A robot waiter's arm is cased in sheet metal round a steel tube. Two flat sides are given; this piece runs round the edge between them and must lift off with the outer side when a fitter needs the cable plug within.

From the shoulder axis (y rearward, z up, mm):
- The outer side is a 1.5 mm aluminium plate with corners at (−278, −66), (−262, −74), (−122, −76), (70, −46), (50, 64), (−122, 12), (−262, 4) and (−278, −4). They are rounded to 51.5 mm at the heel (70, −46), 15.5 mm at the shoulder (50, 64) and 3.5 mm elsewhere; only the two at y = −278 are sharp. The plate is to be joined for good, without visible fasteners.
- The casing is 74 mm wide over both sides.
- The inner side is a 1.5 mm plate that lies inside this piece, flush with its rim and set 1.8 mm in from the outline above. It has five tabs with M3 threads, 10 mm from its face: top y = −62, −142, −225; bottom −72, −200.
- The front end stays open for a wrist piece 56 mm high.

It carries no food load. Guests touch it; it is painted silver. 150 a year.

Separate top, heel and bottom strips would need seams where guests look. One strip can run from the lower lip round the heel to the upper lip, so the only opening is the 59 mm front end, where the wrist piece goes in.

I cut it from 1.5 mm 5052-H32. It is 72.5 mm wide, and with the outer plate's 1.5 mm on its rim the casing comes to 74 mm. The plate is welded on along that rim and dressed before paint.

The elbow and the lips are sharp creases with a 2 mm inside radius, made on the brake. The heel gets a 50 mm radius and is rolled, and the shoulder 14 mm, so that the rear end looks round and has no corner to bump into.

Five 3.8 mm holes take the M3 screws into the tabs, with enough play for the scatter of six bends. Guests' hands meet the lips and the free rim, where plain cut sheet would have sharp edges. So a 0.3 mm chamfer runs along both edges of each, and leaves 0.9 mm of the 1.5 mm flat between them. The rim that is welded stays square.

CAD program (FreeCAD, mm):

```python
"""Left arm band."""

import math

import FreeCAD as App
import Part
from FreeCAD import Vector

SHOULDER_Z = 668
ARM_W, ARM_T, ARM_BEND, ARM_HOLE = 74, 1.5, 2, 3.8
ARM_TOP = ((-278, 664), (-262, 672), (-122, 680), (50, 732))  # y, z: lip, wrist end, elbow, shoulder
ARM_HEEL, ARM_HEEL_R, ARM_SHOULDER_R = (70, 622), 50, 14
ARM_BOTTOM = ((-122, 592), (-262, 594), (-278, 602))
LID_TABS_TOP = (-62, -142, -225)
LID_TABS_BOTTOM = (-72, -200)
TAB_SCREW = 10
EDGE_BREAK = 0.3  # chamfer on the cut edges of sheet that a hand meets


def beside(points, distance):
    """An open polyline moved to its left."""
    lefts = [Vector(0, -d.z, d.y).normalize() for d in (b - a for a, b in zip(points, points[1:]))]
    pairs = zip([lefts[0], *lefts], [*lefts, lefts[-1]])
    return [p + (a + b) * (distance / (1 + a.dot(b))) for p, (a, b) in zip(points, pairs)]


def rounded(points, radii):
    """A closed outline with a radius at each corner."""
    corners = []
    for before, point, after, radius in zip(points[-1:] + points[:-1], points, points[1:] + points[:1], radii):
        if not radius:
            corners.append((point,))
            continue
        u = (point - before).normalize()
        v = (after - point).normalize()
        half = u.getAngle(v) / 2
        reach = radius * math.tan(half)
        middle = point + (v - u).normalize() * (radius / math.cos(half) - radius)
        corners.append((point - u * reach, middle, point + v * reach))
    edges = []
    for corner, following in zip(corners, corners[1:] + corners[:1]):
        if len(corner) == 3:
            edges.append(Part.Arc(*corner).toShape())
        edges.append(Part.LineSegment(corner[-1], following[0]).toShape())
    return Part.Face(Part.Wire(edges))


def strip(points, thickness, radii):
    """The section of a bent strip: one face runs through the points, the other lies to their left."""
    first, second = points, beside(points, thickness)
    lefts = [(b - a).cross(c - b).x > 0 for a, b, c in zip(first, first[1:], first[2:])]
    near = [0, *(r + thickness * left for r, left in zip(radii, lefts)), 0]
    far = [0, *(r + thickness * (not left) for r, left in zip(radii, lefts)), 0]
    return rounded(first + second[::-1], near + far[::-1])


ARM_OUTLINE = [Vector(-ARM_W / 2, y, z - SHOULDER_Z) for y, z in (*ARM_BOTTOM[::-1], ARM_HEEL, *ARM_TOP[::-1])]
ARM_RADII = (ARM_BEND, ARM_BEND, ARM_HEEL_R, ARM_SHOULDER_R, ARM_BEND, ARM_BEND)


def band_place(y, top):
    """A place on the outside of the left band, at the face of the inner side (the lid), and the way out of the band."""
    line = ARM_OUTLINE[4:] if top else ARM_OUTLINE[:4]
    a, b = next((a, b) for a, b in zip(line, line[1:]) if min(a.y, b.y) <= y <= max(a.y, b.y))
    way = (b - a).normalize()
    return a + way * ((y - a.y) / way.y), Vector(0, way.z, -way.y)


LID_TABS = [band_place(y, True) for y in LID_TABS_TOP] + [band_place(y, False) for y in LID_TABS_BOTTOM]

band = strip(ARM_OUTLINE, ARM_T, ARM_RADII).extrude(Vector(ARM_W - ARM_T, 0, 0))
# the free one; the other is welded to the outer plate
rim = [e for e in band.Edges if e.CenterOfMass.x < -ARM_W / 2 + 0.01]
# two edges at each end of the strip
lips = [e for e in band.Edges if e.BoundBox.XLength > ARM_W / 2 and e.CenterOfMass.y < ARM_OUTLINE[0].y + ARM_T]
band = band.makeChamfer(EDGE_BREAK, rim + lips)

holes = [
    Part.makeCylinder(ARM_HOLE / 2, 4 * ARM_T, place + Vector(TAB_SCREW, 0, 0) - out * (2 * ARM_T), out)
    for place, out in LID_TABS
]
result = band.cut(holes)
Part.show(result)
```
